At the far end of a belt-driven axis, the belt turns round a bought idler between two legs of an aluminium block. This part carries the idler and does not turn.

All positions are from the belt's middle:
- Idler with two 12 mm bore bearings, outer faces at 16 mm each way. A sleeve sits between their inner rings, which are 14.9 mm across outside.
- Front leg from 17 to 39 mm, with a 14.5 mm reamed bore.
- Back leg with a steel bush in it, bore 12.03 mm, from 16 to 41 mm.
- The inner rings must be clamped endwise against the bush, without drawing the legs together.
- Belt load 520 N, square to the axis, shared by both bearings.
- The base's side leaves 61 mm each way.
- Indoors; 1,500 needed yearly.

Clamping the rings without squeezing the legs means the part may be fixed endwise at one leg only. It is therefore stepped: an 11.99 mm shank through idler and bush, and a 14.49 mm body that slides in the front leg.

The step at 16 mm presses on the front inner ring. At 14.49 mm it stays inside that ring's 14.9 mm, clear of the turning parts. The shank stops 0.5 mm inside the bush's outer end, where an M5 thread takes a screw and washer that pull everything up. The body stands 3 mm out of the front leg, as a grip.

It is turned from C45, and both diameters are ground in one holding to keep them in line. With 260 N at each bearing and supports at the legs' middles, bending is 260 × 14.5 = 3,800 N mm, or 22 MPa in the shank.

CAD program (FreeCAD, mm):

```python
"""Idler axle."""

import FreeCAD as App
import Part
from FreeCAD import Vector

PULLEY_HALF = 16
LEG_OUT = 39
AXLE_BODY_D = 14.5
AXLE_GRIP = 3
SPACER_HEAD_T = 2
SHAFT_D = 12
SLIP = 0.01
DRAW_GAP = 0.5
LEAD_IN = 0.4
PITCH = {3: 0.5, 4: 0.7, 5: 0.8, 6: 1}

AXLE_TIP = DRAW_GAP - LEG_OUT - SPACER_HEAD_T


def disc(d, z0, z1):
    return Part.makeCylinder(d / 2, abs(z1 - z0), Vector(0, 0, min(z0, z1)))


def rims(part, d, *heights):
    """The round edges of that diameter at those heights."""
    return [e for e in part.Edges if isinstance(e.Curve, Part.Circle) and abs(2 * e.Curve.Radius - d) < 1e-4 and any(abs(e.Curve.Center.z - z) < 1e-4 for z in heights)]


def tap(part, d, depth, z):
    """Cut a tapped hole upwards from a mouth at that height."""
    core_d = d - PITCH[d]
    core_depth = depth + 3 * PITCH[d]
    return part.cut(disc(d, z, z + depth)).cut(disc(core_d, z, z + core_depth))


axle = disc(SHAFT_D - SLIP, AXLE_TIP, PULLEY_HALF)
axle = axle.fuse(disc(AXLE_BODY_D - SLIP, PULLEY_HALF, LEG_OUT + AXLE_GRIP)).removeSplitter()
axle = axle.makeChamfer(LEAD_IN, rims(axle, SHAFT_D - SLIP, AXLE_TIP))
axle = tap(axle, 5, 10, AXLE_TIP)  # end screw

result = axle
Part.show(result)
```
